The stator of a servo motor is stacked from like sheets, 72 to a motor and 36 mm high. Design the sheet. The datum is its centre, with y midway between two teeth.

- Twelve coils, one round each tooth, are wound in place by a needle from the bore.
- Each tooth carries up to 0.31 mWb, alternating at 333 Hz, a third of a cycle apart from tooth to tooth.
- The rotor is 39.4 mm across and needs 0.3 mm of clearance all round.
- The stack is held in an aluminium bore of 76 mm (0/-0.03), and must be tight at 20 °C.
- A 2 mm pin in that bore, parallel to y at x = 6.5, ends at y = 36.6 and keys the stack.
- Insulators have 1.1 mm pegs on each tooth's centre line, 36.3 mm out.
- 1.44 million sheets a year, at low cost.

Flux that alternates at 333 Hz calls for electrical steel. M400-50A in 0.5 mm keeps eddy losses moderate without the price of thinner grades, and a phosphate coat insulates each sheet. At this number a progressive die pays.

All twelve teeth stay in one ring, so there are no joints in the yoke. A tooth is 5.4 mm wide: 0.31 mWb over 5.4 x 36 mm is 1.6 T. As neighbouring teeth are a third of a cycle apart, the yoke takes up to 0.31/√3 = 0.18 mWb. It is about 2.7 mm at the middle of each slot, so 1.85 T. That is near saturation, but only over some 3 mm, where the steel uses up well under 100 A of the 2,700 A or so behind each of the rotor's 3 mm neodymium magnets.

The tooth's shoe widens to 8.4 mm to collect flux, and leaves a mouth of about 2 mm for the needle.

The outside is 76.1 mm (0/-0.09), 0.01 to 0.13 mm tight in its bore. The pin's notch is 2.1 mm wide with its floor at 36.45 mm, clear of the pin's tip. It sits near a tooth's root and thins the yoke to about 2.5 mm there, which saturates at 2.0 T over a millimetre or two. Peg holes are 1.2 mm.

CAD program (FreeCAD, mm):

```python
"""Stator lamination, drawn turned 15 degrees clockwise from the brief's datum, so that a tooth lies on x; z = 0 on one face."""

import math
import FreeCAD as App
import Part
from FreeCAD import Vector

DOWEL_SLIP = 2.1
STATOR_PIN_X = 6.5
NOTCH_FLOOR = 36.45
SLOTS = 12
FIRST_TOOTH = 15
SHEET = 0.5
STATOR_D, STATOR_BORE, TOOTH_W, SHOE_W, SHOE_AT, YOKE_AT = 76.1, 40, 5.4, 8.4, 21.2, 34.2
PEG_R = 36.3
PEG_HOLE = 1.2

ORIGIN, Z = Vector(0, 0, 0), Vector(0, 0, 1)


def tan(degrees):
    return math.tan(math.radians(degrees))


def polar(r, degrees):
    return r * math.cos(math.radians(degrees)), r * math.sin(math.radians(degrees))


def outline(corners):
    """A face through corners (u, v) or (u, v, radius)."""
    points = [Vector(c[0], c[1], 0) for c in corners]
    bends = []
    for i, corner in enumerate(corners):
        p = points[i]
        if len(corner) == 2:
            bends.append([p])
            continue
        radius = corner[2]
        back = (points[i - 1] - p).normalize()
        ahead = (points[(i + 1) % len(points)] - p).normalize()
        half = back.getAngle(ahead) / 2
        inward = (back + ahead).normalize()
        start = p + back * (radius / math.tan(half))
        middle = p + inward * (radius / math.sin(half) - radius)
        end = p + ahead * (radius / math.tan(half))
        bends.append([start, middle, end])
    edges = []
    for bend, following in zip(bends, bends[1:] + bends[:1]):
        if len(bend) == 3:
            edges.append(Part.Arc(*bend).toShape())
        edges.append(Part.LineSegment(bend[-1], following[0]).toShape())
    return Part.Face(Part.Wire(edges))


def across_slot(flank, apex):
    """Corners along the tooth on the x axis, the slot's apex, and their mirror image along the next tooth."""
    c, s = polar(1, 360 / SLOTS)
    return flank + [apex] + [(u * c + v * s, u * s - v * c, *r) for u, v, *r in flank[::-1]]


def slot_corners():
    flank = [(SHOE_AT - 3, SHOE_W / 2), (SHOE_AT, SHOE_W / 2, 0.3), (SHOE_AT, TOOTH_W / 2, 0.25), (YOKE_AT, TOOTH_W / 2, 0.25)]
    return across_slot(flank, (YOKE_AT, YOKE_AT * tan(180 / SLOTS), 1))


def notch_corners():
    """The notch in the rim that runs over the frame's pin, in the lamination's coordinates."""
    c, s = polar(1, -FIRST_TOOTH)
    left, right, out = STATOR_PIN_X - DOWEL_SLIP / 2, STATOR_PIN_X + DOWEL_SLIP / 2, STATOR_D / 2 + 0.5
    return [(u * c - v * s, u * s + v * c, *r) for u, v, *r in ((left, NOTCH_FLOOR, 0.25), (right, NOTCH_FLOOR, 0.25), (right, out), (left, out))]


# The rim's seam lies in the notch and the bore's in a slot, which keeps the round walls whole
notch_angle = math.degrees(math.acos(STATOR_PIN_X / (STATOR_D / 2))) - FIRST_TOOTH
disc = Part.makeCylinder(STATOR_D / 2, SHEET).rotated(ORIGIN, Z, notch_angle)
bore = Part.makeCylinder(STATOR_BORE / 2, SHEET).rotated(ORIGIN, Z, 180 / SLOTS)
sheet = disc.cut(bore)

slot = outline(slot_corners()).extrude(Vector(0, 0, SHEET))
peg_hole = Part.makeCylinder(PEG_HOLE / 2, SHEET, Vector(PEG_R, 0, 0))
for i in range(SLOTS):
    sheet = sheet.cut(slot.rotated(ORIGIN, Z, i * 360 / SLOTS))
    sheet = sheet.cut(peg_hole.rotated(ORIGIN, Z, i * 360 / SLOTS))

sheet = sheet.cut(outline(notch_corners()).extrude(Vector(0, 0, SHEET)))

result = sheet
Part.show(result)
```
